An over-centre lever locks each folding arm of a drone. This pin is the lever's pivot, and it also holds the end of the pull rod.

Datum: the pin's middle.
- The lever is glass-filled nylon, 22 mm wide. Its two cheeks stand from 5.5 to 11 mm on each side, with eyes reamed to 10 mm.
- The rod has an M5 thread and crosses the pin's axis at right angles, in the slot between the cheeks. Turning the rod adjusts the latch, so it must be able to pass right through.

The rod pulls 660 N when locked and never more than about 800 N. The lever swings 92° by hand and should stay where it is left. Nothing may stand out beyond its sides. Pesticide mist reaches everything. Quantity: 80,000 a year.

Rod and lever leave a cylinder with a cross thread, so the questions are strength and fit. The rod's 800 N splits over two cheeks whose middles lie 8.25 mm out, which bends the pin with 3.3 N m. The M5 hole leaves two segments of the 10 mm section there, and the stress is about 115 MPa. Stainless 303 bears that unhardened, resists the mist, and turns and taps easily.

The pin is turned from bar, cross-tapped right through, and then ground to 10.04 mm. That is 0.04 over the reamed eyes, so the nylon grips it. The friction keeps the lever where it is put, and keeps the pin in place without a clip.

Its length is 22 mm, flush with the lever's sides. A 0.5 mm chamfer at each end leads it into the eyes without shaving the nylon.

The part in build123d (millimetres):

```python
"""Lever pin."""

from collections import namedtuple
from math import cos, radians, tan
from build123d import *

Round = namedtuple("Round", "d x y", defaults=(0, 0))
LATCH_PIN = 10
LEVER_W = 22
LINK_D = 5
PITCH = {3: 0.5, 4: 0.7, 5: 0.8, 6: 1, 8: 1.25}
Bore = namedtuple("Bore", "at along d depth thread ream", defaults=(0, False))  # thread: its length, d being its size


def sketch(shape, inset=0):
    """The face of a Round, or of corners (x, y) or (x, y, radius), drawn in all round by inset."""
    if isinstance(shape, Round):
        return Face(Wire.make_circle(shape.d / 2 - inset, Plane((shape.x, shape.y, 0))))
    at = [Vector(c[0], c[1]) for c in shape]
    sense = 1 if sum(a.cross(b).Z for a, b in zip(at, at[1:] + at[:1])) > 0 else -1
    corners = []
    for before, here, after, c in zip(at[-1:] + at[:-1], at, at[1:] + at[:1], shape):
        a, b = (here - before).normalized(), (after - here).normalized()
        here += Vector(-a.Y - b.Y, a.X + b.X) * (sense * inset / (1 + a.dot(b)))
        if len(c) > 2 and c[2]:
            r = max(c[2] - (inset if a.cross(b).Z * sense > 0 else -inset), 0.2)
            half = radians(a.get_angle(b)) / 2
            corners.append([here - a * r * tan(half), here + (b - a).normalized() * (r / cos(half) - r), here + b * r * tan(half)])
        else:
            corners.append([here])
    edges = []
    for this, following in zip(corners, corners[1:] + corners[:1]):
        if len(this) == 3:
            edges.append(Edge.make_three_point_arc(*this))
        edges.append(Edge.make_line(this[-1], following[0]))
    return Face(Wire(edges))


def drill(bores):
    """Drilled holes with their points; threads stand at the major diameter."""
    tools = []
    for b in bores:
        r = (b.d - PITCH[b.d]) / 2 if 0 < b.thread < b.depth else b.d / 2
        step = [(b.d / 2, b.thread), (r, b.thread)] if r < b.d / 2 else []
        profile = [(0, 0), (b.d / 2, 0), *step, (r, b.depth), (0, b.depth + 0.6 * r)]
        tools.append(Plane(b.at, z_dir=b.along) * Solid.revolve(Plane.XZ * sketch(profile), 360, Axis.Z))
    add(tools, mode=Mode.SUBTRACT)


LEVER_PIN_BORES = [Bore((-LATCH_PIN / 2 - 1, 0, 0), (1, 0, 0), LINK_D, LATCH_PIN + 5, LATCH_PIN + 5)]

with BuildPart() as pin:
    Cylinder(LATCH_PIN / 2 + 0.02, LEVER_W)  # tight in the nylon lever, which so stays where it is put
    chamfer(pin.edges().filter_by(GeomType.CIRCLE), 0.5)
    drill(LEVER_PIN_BORES)

result = pin.part
```
